An air-sprung optical table stands on four levelling feet, and this is the part of each that rests on the laboratory floor and stays still while the stem above it is turned. The stem bears on its top face with a flange 58 mm across and passes down into it with a pivot 20 mm across and 18 mm long; a circlip about 27 mm across sits on the pivot with its upper face 14.3 mm below the flange and must keep the two together when the frame is lifted. The worst foot carries about 3 kN, made up of 2.7 kN from its spring and 0.3 kN of frame, the floor may be mopped, and the yearly need is 1,200.

The disc must spread 3 kN over the floor, let the stem turn and hide the end of its pivot. It is turned from S235 bar and powder coated, with the running faces masked.

At 126 mm across it stands on about 10,900 mm² inside its 2 mm chamfer and outside its recess, so the floor sees 3,000 / 10,900 = 0.28 MPa. The flange presses on the top face with only 1.3 MPa, low enough for steel to turn on steel.

The thickness follows from the pivot. A recess 32 mm across and 8 mm deep in the underside leaves 2.5 mm round the circlip. Above it, 14 mm of 20.5 mm bore guides the pivot. Together they make 22 mm, which keeps the pivot's end 4 mm off the floor. The circlip has 0.3 mm of play, so it does not rub under load.

The model, in CadQuery:

```python
"""Foot disc."""

import cadquery as cq

FOOT_D, FOOT_T, FOOT_EDGE = 126, 22, 2
PIVOT_HOLE = 20.5
FOOT_RECESS_D = 32
FOOT_RECESS_H = 8

result = (
    cq.Workplane("XY")
    .circle(FOOT_D / 2)
    .extrude(FOOT_T)
    .edges("%CIRCLE")
    .chamfer(FOOT_EDGE)
    .cut(cq.Workplane("XY").circle(PIVOT_HOLE / 2).extrude(FOOT_T))
    .cut(cq.Workplane("XY").circle(FOOT_RECESS_D / 2).extrude(FOOT_RECESS_H))
)
```
